- Covers the raw front edge of each side wing on a doll stroller's cloth back, so that it doesn't fray or scratch.
- Cloth: 0.5 mm thick, with a straight edge 285 mm long from the back's top (the datum) to the seat.
- At the top, another binding already covers the first 7.2 mm. At the bottom, the seat's seam crosses the edge.
- It is sewn on through all layers by an ordinary sewing machine.
- The edge is pulled lengthwise when a doll leans back, and gets wet and washed.
- 200,000 a year.

Because the edge is straight, a straight tape will do; nothing has to be cut to a curve. I use woven polyester tape, 0.5 mm thick. Its long edges are woven shut, so they need no turning in, and a hot cut melts the ends so that they don't fray either.

The tape is folded once along its middle and laps 7 mm onto each face of the cloth, enough for one line of stitches to catch both sides. The fold leaves 1 mm inside, twice the thickness of the cloth, so the tape closes over the edge without strain.

It is 276 mm long. It starts 7.4 mm below the top, 0.2 mm clear of the other binding, so that the two all but meet, and ends 2 mm above the seat.

CAD program (CadQuery, mm):

```python
"""Side binding. x runs down the edge, from 4.6 mm above the cloth's top; y runs into the cloth."""

import cadquery as cq

CLOTH = 0.5
BINDING = 7
TUCK = 1.5 * CLOTH  # radius of a fold that doubles the cloth

run = 290  # from x = 0 down the line of the wing's front edge to the seat

outer = TUCK + CLOTH / 2
inner = TUCK - CLOTH / 2

result = (
    cq.Workplane("YZ", origin=(BINDING + 5, 0, 0))
    .moveTo(BINDING, -outer)
    .lineTo(0, -outer)
    .threePointArc((-outer, 0), (0, outer))
    .lineTo(BINDING, outer)
    .lineTo(BINDING, inner)
    .lineTo(0, inner)
    .threePointArc((-inner, 0), (0, -inner))
    .lineTo(BINDING, -inner)
    .close()
    .extrude(run - 2 * BINDING)
)
```
